A robot's shin is split lengthwise at y 0. The inner half hangs from the knee; you design the outer half, which closes the shin and holds one end of the ankle's pin.

Datum: knee axis; x forward, y outward, z up.
- Inner half: M4 threads at (x, z) = (37, -66), (-17, -72), (2, -252), (12, -300). Round the second and fourth, 6 mm sleeves stand out 3 mm.
- Ankle pin: 8 mm, along y at z -360. The foot's joint fills the space to y 15. The pin's head, 13 across, bears at y 22.
- Inside: a crank at x -6.5, z -128 swings to radius 45, out to y 41. A 60 mm drive at x 7, z -198 reaches y 36, with plugs beyond.
- Two rods leave to the rear below z -307.
- The thigh's knee, radius 54, must turn freely. It bends to 140 degrees, where the thigh's back lies behind the calf, about on a line from (x, z) = (-32, -65) to (-66, -126).

The pin loads this side with 1.1 kN. Stay within y 65. 400 a year.

The pin decides the material. Its two ends must stay in line under 1.1 kN, so this half is metal too: investment cast in A356, aged to T6. The pressure in the eye is only 1,100 / (8 x 7) = 20 MPa. The walls are 2 mm, and the pin tries them harder: it bears about 15 mm inside the outer wall of the leg above it, and can bend that leg with 1,100 x 15 = 16,500 N mm. The pressure doesn't cover that, so load the eye of a first casting with 1.1 kN before the 2 mm is settled. Ribs of 3.5 mm run from three of the four screw posts to the rim.

The halves touch on four faced pads and not on the rim, which stands back 0.3 mm. Pads and eye are machined from the same side in one set-up, so the eye is square to the joint. The sleeve nearer the ankle fits closely, in 6.06. The upper one sits in a slot, so that the two can't fight over their distance.

The eye is reamed 8 from y 15 to 22, and a 14 mm pocket from outside takes the pin's head. The screws' wells keep 8.5 mm of metal under the heads. At the rear the wall is open up to 53 mm above the ankle for the rods.

The part in CadQuery (millimetres):

```python
"""Left outer shin."""

import math
import cadquery as cq

KNEE_R = 54
SHIN = 360
FIT = 0.03  # the upper sleeve's slot is this much wider than the sleeve
DOWEL_SLOT = 1  # a slot that a dowel passes is this much longer than wide
DOWEL_PLAY = 0.06  # of the ring dowel next to the ankle pin, which is a close fit itself
# down, back, front, outward, and the fullness of the section at its back and front
CALF = ((-42, -36, 60, 44, 4, 4), (12, -34, 61, 45, 4, 3), (55, -27, 52, 46, 4, 3), (85, -39.5, 50, 48.5, 4.8, 3.2),
        (120, -59.5, 51, 51, 4.4, 3.3), (155, -64, 50, 53, 3.6, 3.4), (198, -57, 46.5, 51, 3.8, 3.6), (250, -50, 32, 47.5, 5.2, 3.2),
        (290, -48, 25, 45, 6.8, 2.6), (316, -46.5, 24, 43, 7.2, 2.5), (345, -32, 23, 33, 4, 2.6), (380, -22, 22, 29, 3, 3))
CALF_START, CALF_END = (42, 4), (22, 4)  # depth and fullness of the closed ends
WALL = 2
DRAFT, PIN_DRAFT = 1.5, 0.6
SEAM = 0.3  # a raw rim stands back from the parting, which leaves room for the scar of a gate
FAR = 300
SCREW_HOLE, SCREW_HEAD = 4.5, 7
CALF_SCREWS = ((37, -66), (-17, -72), (2, -252), (12, -300))  # x and z
CALF_DOWELS, CALF_FLOOR, RING_DOWEL = CALF_SCREWS[1::2], 8.5, (6, 6)  # sleeves round two of them line up the ankle's eyes
CALF_WEBS = ((40, 75, -66), (-45, -20, -72), (-10, 45, -300))  # from the screws' posts to the rim: two x, and z
RIB = 3.5
TENDON = {21: ((-68, -210), (-66, -247), (-51, -322)), 55: ((-49, -155), (-12, -224), (3, -322))}  # two arcs, by their y; behind the slope between them the flank is hollowed
TENDON_DEEP = 3
ANKLE_BONE = ((0, 18, -SHIN), 19, (-3, 30.5, -292), 12.5)  # a drop that swells out of the flank: centre and radius of its ends
ANKLE_OUT = ANKLE_BONE[0][1] + ANKLE_BONE[1] + 1
HEEL_OPENING = 53  # the rod ends show up to this height over the ankle
PIN_D = 8
PIN_LONG = 40
PIN_SEAT = 18
FORK_GAP = 15
FORK_OUT = 30


def polar(r, angle):
    return r * math.cos(math.radians(angle)), r * math.sin(math.radians(angle))


def rod(x, z, d, y0, y1, draft=0):
    """A round bar along y; with draft it widens from y0."""
    start, along = cq.Vector(x, y0, z), cq.Vector(0, 1, 0)
    if draft:
        return cq.Solid.makeCone(d / 2, d / 2 + (y1 - y0) * math.tan(math.radians(draft)), y1 - y0, start, along)
    return cq.Solid.makeCylinder(d / 2, y1 - y0, start, along)


def bore(x, z, d, y0, y1):
    """A round hole along y with a chamfered mouth at y0."""
    r = d / 2
    section = [(0, y0 - 0.2), (r + 0.5, y0 - 0.2), (r, y0 + 0.3), (r, y1), (0, y1)]
    return cq.Workplane("XY", origin=(x, 0, z)).polyline(section).close().revolve(360, (0, 0, 0), (0, 1, 0))


def block(x0, x1, y0, y1, z0, z1):
    return cq.Workplane("XY", origin=(x0, y0, z0)).box(x1 - x0, y1 - y0, z1 - z0, centered=False)


def prism(corners, y0, y1):
    """An outline in x and z, drawn along y."""
    return cq.Workplane("XZ", origin=(0, y0, 0)).polyline(corners).close().extrude(y0 - y1)


def drop(a, ra, b, rb):
    """Two balls, faired into one body."""
    long = math.dist(a, b)
    spread = math.degrees(math.acos((ra - rb) / long))
    spots = [(0, ra, 180), (0, ra, 135), (0, ra, spread), (long, rb, spread), (long, rb, 45), (long, rb, 0)]
    points = [(x + polar(r, angle)[0], polar(r, angle)[1]) for x, r, angle in spots]
    along = cq.Vector(*b) - cq.Vector(*a)
    return (
        cq.Workplane(cq.Plane(a, along, along.cross(cq.Vector(0, -1, 0))))
        .spline(points, tangents=[polar(1, angle - 90) for *_, angle in spots], scale=False)
        .close()
        .revolve(360, (0, 0, 0), (1, 0, 0))
    )


def arch(row, rake):
    """Half a section of the skin; rake gives the skin's ends their draft."""
    x, y0, y1, high, n0, n1, floor, slope = row
    y, half_wide, high = (y0 + y1) / 2, (y1 - y0) / 2, high - floor
    lean, fine = min(slope * high, 0.6 * half_wide), []
    for k in range(401):
        c, power = math.cos(k * math.pi / 400), 2 / (n1 if k < 200 else n0)
        rise = math.sin(k * math.pi / 400) ** power if 0 < k < 400 else 0
        out = floor + high * rise
        fine.append((y + (half_wide - lean * rise) * math.copysign(abs(c) ** power, c), out, -x - rake * out))
    run = [0]
    for a, b in zip(fine, fine[1:]):
        run.append(run[-1] + math.dist(a, b))
    points = [fine[0]]
    for k in range(1, 12):
        s = run[-1] * k / 12
        i = sum(r <= s for r in run) - 1
        t = (s - run[i]) / (run[i + 1] - run[i])
        points.append(tuple(a + (b - a) * t for a, b in zip(fine[i], fine[i + 1])))
    points.append(fine[-1])
    ways = [cq.Vector(-lean, way * high, -way * rake * high).normalized() * (run[-1] / 12) for way in (1, -1)]
    return cq.Edge.makeSpline([cq.Vector(*p) for p in points], tangents=ways, parameters=[float(k) for k in range(13)], scale=False)


def rounded(row, depth, fullness):
    """Rows that close an end over that depth."""
    x, y0, y1, high, *n = row
    y, out = (y0 + y1) / 2, []
    for f in (0.12, 0.2, 0.3, 0.4, 0.5, 0.6, 0.7, 0.8, 0.87, 0.93, 0.97, 0.99, 1):
        rise = min((1 - (1 - f * f) ** (fullness / 2)) ** (1 / fullness), 1 - 1.3 * (1 - f) ** 4)
        out.append((x + depth * (1 - math.sqrt(1 - f * f)), y + (y0 - y) * f, y + (y1 - y) * f, high * rise, *n))
    return out


def even(rows):
    """Rows at even steps, on curves through the given ones that never overshoot them."""
    steps = [math.hypot(b[0] - a[0], max(abs(v - u) for u, v in zip(a[1:4], b[1:4]))) for a, b in zip(rows, rows[1:])]
    rates = [[(v - u) / h for u, v in zip(a, b)] for a, b, h in zip(rows, rows[1:], steps)]
    slopes = [rates[0], *([2 * p * q / (p + q) if p * q > 0 else 0 for p, q in zip(a, b)] for a, b in zip(rates, rates[1:])), rates[-1]]
    out, count = [], min(max(round(sum(steps) / 12), 14), 32)
    for i in range(count):
        s, k = i * sum(steps) / (count - 1), 0
        while k < len(steps) - 1 and s > steps[k]:
            s, k = s - steps[k], k + 1
        t, h = s / steps[k], steps[k]
        out.append([(1 + 2 * t) * (1 - t) ** 2 * a + t * (1 - t) ** 2 * h * p + t * t * (3 - 2 * t) * b + t * t * (t - 1) * h * q
                    for a, b, p, q in zip(rows[k], rows[k + 1], slopes[k], slopes[k + 1])])
    return out


def rate(rows, k, i):
    before, after = rows[max(k - 1, 0)], rows[min(k + 1, len(rows) - 1)]
    return (after[i] - before[i]) / (after[0] - before[0])


def stations(wall):
    """The rows of the calf, a wall further in, with their ends closed."""
    rows = [(r[0], *(r[i] + wall * math.hypot(1, rate(CALF, k, i)) * (1 if i == 1 else -1) for i in (1, 2, 3)), *r[4:])
            for k, r in enumerate(CALF)]
    for way, (depth, fullness) in ((1, CALF_START), (-1, CALF_END)):
        first, *rest = rows[::way]
        first = (first[0] + way * wall, *first[1:])
        rows = (rounded(first, way * (depth - wall), fullness) + rest)[::way]
    return rows


def half(wall=0):
    """The solid under the skin on the outer side of its parting; with a wall, the room inside, which runs past the parting."""
    rows = even(stations(wall))
    wires = []
    for k, row in enumerate(rows):
        slope = math.tan(math.radians(DRAFT)) * min(math.hypot(1, max(abs(rate(rows, k, 1)), abs(rate(rows, k, 2)))), 4)
        rake = math.tan(math.radians(PIN_DRAFT)) * (1 - 2 * k / (len(rows) - 1))
        curve = arch((*row, -1 if wall else 0, slope), rake)
        wires.append(cq.Wire.assembleEdges([curve, cq.Edge.makeLine(curve.endPoint(), curve.startPoint())]))
    return cq.Workplane(obj=cq.Solid.makeLoft(wires))


def calf(wall=0):
    """The flank's solid with its hollow and its ankle bone, or the room in it."""
    outlines = [
        cq.Workplane("XZ", origin=(0, y, 0))
        .moveTo(*a).threePointArc(b, c).lineTo(-90, c[1]).lineTo(-90, a[1]).close().val()
        for y, (a, b, c) in TENDON.items()
    ]
    behind = cq.Workplane(obj=cq.Solid.makeLoft(outlines, True))
    flank = half(wall)
    hollow = behind.translate((0.6 * wall, -0.9 * wall, 0.3 * wall)).cut(flank.translate((0.5, -TENDON_DEEP, 0)))
    flank = flank.cut(hollow)
    return flank if wall else flank.union(drop(*ANKLE_BONE))


# the flank, with room for the knee
outside = (
    calf()
    .cut(block(-FAR, FAR, -1, SEAM, -2 * FAR, FAR))
    .cut(rod(0, 0, 2 * KNEE_R + 3, -1, 80))
    .cut(prism([(100, -20), (100, 80), (-100, 80), (-100, -80), (-20, -60), (0, -20)], -1, 80))
)

# the room inside, with room for the rod ends behind the fork, and for the foot between its legs
room = (
    calf(WALL)
    .union(prism([(-100, HEEL_OPENING - SHIN), (-25, HEEL_OPENING - SHIN), (-14, HEEL_OPENING - 12 - SHIN),
                  (-15, -40 - SHIN), (-100, -40 - SHIN)], -1, 80))
    .union(block(-100, 100, -1, FORK_GAP + 0.5, -40 - SHIN, 38 - SHIN))
)

# the ankle's eye, the screws' posts and their webs stand in the room
room = room.cut(rod(0, -SHIN, 22, FORK_GAP, 45))
for x, z in CALF_SCREWS:
    room = room.cut(rod(x, z, SCREW_HEAD + 2.9, 0, 130, PIN_DRAFT))
for x0, x1, z in CALF_WEBS:
    room = room.cut(block(x0, x1, 1.5, 60, z - RIB / 2, z + RIB / 2))

shin = outside.cut(room)

# the halves meet on four pads; the raw rims stand back
for x, z in CALF_SCREWS:
    shin = shin.union(rod(x, z, 9, 0, 1))

# screw wells
for x, z in CALF_SCREWS:
    shin = shin.cut(rod(x, z, SCREW_HEAD + 0.5, CALF_FLOOR, 130, PIN_DRAFT))
    shin = shin.cut(rod(x, z, SCREW_HOLE, -1, CALF_FLOOR + 1))

# seats of the ring dowels; the dowel far from the ankle sits in a slot
d, long = RING_DOWEL
deep = long / 2 + 0.3
(slot_x, slot_z), (seat_x, seat_z) = CALF_DOWELS
slot = (
    cq.Workplane("XZ", origin=(slot_x, -0.2, slot_z))
    .rect(d + FIT, d + DOWEL_SLOT)
    .extrude(-(deep + 0.2))
    .edges("|Y")
    .fillet(d / 2 - 0.1)
)
shin = shin.cut(slot).cut(bore(seat_x, seat_z, d + DOWEL_PLAY, 0, deep))

# the ankle pin's hole and the pocket for its head
shin = shin.cut(bore(0, -SHIN, PIN_D, FORK_GAP, FORK_OUT + 1))
shin = shin.cut(rod(0, -SHIN, 14, PIN_LONG - PIN_SEAT, ANKLE_OUT + 0.2))

result = shin
```
